- Turns two latch keys together through 90° in a load port's door.
- Datum: the link's middle, on the axis of a horizontal rail.
- It rides on two carriages at ±34 mm, each with four M3 threads, 20 × 25 mm apart, and moves 40 mm.
- Key axes: 258 mm apart, 20 mm below the rail's axis. Each key has a crank of 28.3 mm radius that swings 45° to both sides of upright, with a Ø10 roller 6 mm wide. The rollers start 0.5 mm below the plane of the carriages' tops.
- The drive's foot, 14 mm wide, sits on the link's outer face at the middle, with two M4 screws at ±8 mm in height.
- Ø10 end bumpers meet the link at ±52 mm, centred 19 mm below the rail's axis and 5.5 mm outside the plane of the carriages' tops.
- Room: 150 mm to each side.
- Load: 187 N, all on one roller if a key sticks.
- 300 a year.

As the link moves straight, each roller rises and falls by 28.3 − 20 = 8.3 mm. The link therefore needs upright slots, not holes. They leave 1 mm spare at each end.

The outline is flat, so it is laser-cut from 5 mm 304 stainless, which lies within the rollers' 6 mm width. A laser edge is too rough for a rolling fit. The slots are cut with stock and milled to 10.05 mm, which keeps play at the keys small. About 6 mm of metal surrounds each slot.

The middle is a pad 104 mm wide that covers the carriages' screws. It reaches 24 mm down, so that its side edges meet the bumpers. They don't meet them squarely: the bumpers' axes lie 0.5 mm outside the link's outer face, so each edge catches only the inner 4.5 mm of a bumper, just under half its face. The stop is therefore off centre, and softer than on a whole bumper.

The arms are 14 mm high and see 12 MPa from bending and pull. A slot's flank, 6 mm wide, carries more: 187 × 20.3 / 4 = 950 N mm gives 32 MPa at most, which is low for this steel.

The part in CadQuery (millimetres):

```python
"""Key link. Each crank's roller rises and falls in an upright slot. The blank has stock on the slots' flanks."""

import math
import cadquery as cq

CLEAR = {2.5: 2.9, 3: 3.4, 4: 4.5, 5: 5.5, 6: 6.6, 8: 9}


def both(half, middle=0):
    return (middle - half, middle + half)


MINI_15_M, MINI_15_ALONG, MINI_15_ACROSS = 3, 20, 25
KEY_X = 129
KEY_TURN = 90
LINK_Z, LINK_T, LINK_W, LINK_PAD_W, LINK_PAD_Z, LINK_CARRIAGES = 20, 5, 14, 104, (-24, 18), 68
ROLLER_D = 10
LINK_SLOT_W, LINK_EYE_W = ROLLER_D + 0.05, 22
LINK_SHIFT = LINK_Z * math.tan(math.radians(KEY_TURN / 2))
CRANK_R = math.hypot(LINK_Z, LINK_SHIFT)
LINK_SCREWS = [
    (x, z)
    for c in both(LINK_CARRIAGES / 2)
    for x in both(MINI_15_ALONG / 2, c)
    for z in both(MINI_15_ACROSS / 2)
]
YOKE_M = 4
YOKE_SCREWS = [(0, z) for z in both(8)]

stock = 0

rise = CRANK_R - LINK_Z
eyes = [(x, rise / 2) for x in both(KEY_X)]
slot_w = LINK_SLOT_W - 2 * stock

link = (
    cq.Workplane("XZ")
    .rect(2 * KEY_X, LINK_W)
    .extrude(-LINK_T)
    .pushPoints([(0, sum(LINK_PAD_Z) / 2)])
    .rect(LINK_PAD_W, LINK_PAD_Z[1] - LINK_PAD_Z[0])
    .extrude(-LINK_T)
    .pushPoints(eyes)
    .rect(LINK_EYE_W, LINK_EYE_W + rise + 2)
    .extrude(-LINK_T)
    .edges("|Y")
    .fillet(2)
)
link = (
    link.pushPoints(eyes)
    .slot2D(rise + 2 + slot_w, slot_w, 90)
    .cutBlind(-LINK_T)
    .pushPoints(LINK_SCREWS)
    .circle(CLEAR[MINI_15_M] / 2)
    .cutBlind(-LINK_T)
    .pushPoints(YOKE_SCREWS)
    .circle(YOKE_M / 2)
    .cutBlind(-LINK_T)
)

result = link
```
